This seal keeps dust and splashing water out from under a stiff cover on a robot's forearm. There is a cover on each side, so 800 seals a year.

The cover stands on six Ø6.8 nubs that hold it 1 mm off a flat machined face. The cover's rim is 2 mm wide, narrowing to 1.6 mm where the face tapers most, and runs just inside the face's edge. Round each nub it widens into a Ø13 boss. Distances run back from the wrist axis, with heights either side of the centre line. The face has half height 50 at the axis, with an R50 round end, then 54 at 65, 58 at 135, 60 from 210 to 274, and 36.4 at 318, where it stops at a collar. The nubs are at 126 and ±50.5, 187 and ±53, 288 and ±45.

A reducer flange of Ø79 is centred on the wrist axis. No screw lies closer to the wrist than 126, so the seal must close under light pressure there. Covers come off for service.

With a fixed 1 mm gap and light pressure at one end, the seal has to be soft. I use closed-cell foam 1.5 mm thick. The nubs limit its squeeze to a third, and closed cells don't soak up water.

It is one ring with no joints, cut with a steel-rule die. The outer edge follows the face, and the band is 6 mm wide. It narrows to 4.9 mm where the face tapers toward the collar, which still covers the cover's 1.6 mm rim there. At the round end its inner edge is at R44, which leaves 4.5 mm to the reducer flange.

The nubs sit partly inside the band's inner edge, so the band widens there into islands of Ø13.8 with Ø7 holes. The foam then seals round each screw as well, and the holes locate the gasket on the cover while it is fitted. It is symmetric about the centre line, so one die serves both sides.

The model, in FreeCAD:

```python
"""Forearm gasket.

x runs toward the wrist, whose axis is at x = 425, and z is the height from the centre line. The foam lies from y = 0 to y = 1.5.
"""

import math
import FreeCAD as App
import Part
from FreeCAD import Vector

FOREARM = 425  # x of the wrist axis
Y = Vector(0, 1, 0)
DRAFT = math.tan(math.radians(1.5))
WALL = 7  # castings
FOAM = 1.5
NUB = 6.8
RIM = 58
COLLAR_X = 107
ROOT_BLEND = 44
FORE_HEIGHTS = [(99, 68.5), (215, 68.5), (290, 66.5), (360, 62.5), (FOREARM, 58.5)]  # x, half height in the middle plane
FORE_SCREWS = [(137, 45), (238, 53), (299, 50.5)]  # x, +-z


def on_circle(circle, angle, inset):
    x, z, r = circle
    return x + abs(r - inset) * math.cos(math.radians(angle)), z + abs(r - inset) * math.sin(math.radians(angle))


FORE_COVER_SCREWS = [(x, side * z) for x, z in FORE_SCREWS for side in (-1, 1)]


def smooth(table, x):
    """A curve through the table that never overshoots it."""
    k = min(max(sum(t[0] <= x for t in table) - 1, 0), len(table) - 2)
    rates = [(b[1] - a[1]) / (b[0] - a[0]) for a, b in zip(table, table[1:])]
    slopes = [rates[0], *(2 * p * q / (p + q) if p * q > 0 else 0 for p, q in zip(rates, rates[1:])), rates[-1]]
    (x0, a), (x1, b) = table[k], table[k + 1]
    t, h = (x - x0) / (x1 - x0), x1 - x0
    return (1 + 2 * t) * (1 - t) ** 2 * a + t * (1 - t) ** 2 * h * slopes[k] + t * t * (3 - 2 * t) * b + t * t * (t - 1) * h * slopes[k + 1]


def slab(wire, thick):
    return Part.Face(wire).extrude(Y * thick)


def rod(x, z, d, low, high):
    return Part.makeCylinder(d / 2, high - low, Vector(x, low, z), Y)


def fore_height(x, y):
    """Half the forearm's height: round at the root, squarish further on."""
    square = smooth(FORE_HEIGHTS, x) - DRAFT * y - 7 * (max(y - 26, 0) / 32) ** 2.2
    return square + (math.sqrt(FORE_HEIGHTS[0][1] ** 2 - y * y) - square) * smooth([(0, 1), (COLLAR_X, 1), (COLLAR_X + ROOT_BLEND, 0), (999, 0)], x)


def fore_wire(y, level, inset, start):
    """The forearm's outline at level, laid at y."""
    xs = [start + (FOREARM - 14 - start) * (k / 22) ** 1.5 for k in range(23)]
    slope = lambda x: (fore_height(x + 1, level) - fore_height(x - 1, level)) / 2
    top = [(x, fore_height(x, level) - inset * math.hypot(1, min(slope(x), 0.3))) for x in xs]
    tip = [on_circle((FOREARM, 0, fore_height(FOREARM, level)), a, inset) for a in range(80, -81, -16)]
    points = [Vector(x, y, z) for x, z in [*top, *tip, *((x, -z) for x, z in top[::-1])]]
    steps = [b - a for a, b in zip(xs, xs[1:])]
    parameters = [0.0]
    for step in [*steps, 21, *[12] * 10, 21, *steps[::-1]]:
        parameters.append(parameters[-1] + step)
    curve = Part.BSplineCurve()
    curve.interpolate(Points=points, Parameters=parameters)
    return Part.Wire([curve.toShape(), Part.LineSegment(points[-1], points[0]).toShape()])


def make_gasket(outside, inside, screws):
    opening = inside.cut([rod(x, z, NUB + 7, -1, 2) for x, z in screws])
    gasket = outside.cut(opening)
    return gasket.cut([rod(x, z, NUB + 0.2, -1, 2) for x, z in screws]).removeSplitter()


def make_forearm_gasket():
    return make_gasket(*(slab(fore_wire(0, RIM, inset, COLLAR_X + 1 + inset), FOAM) for inset in (0, WALL - 1)), FORE_COVER_SCREWS)


result = make_forearm_gasket()
Part.show(result)
```
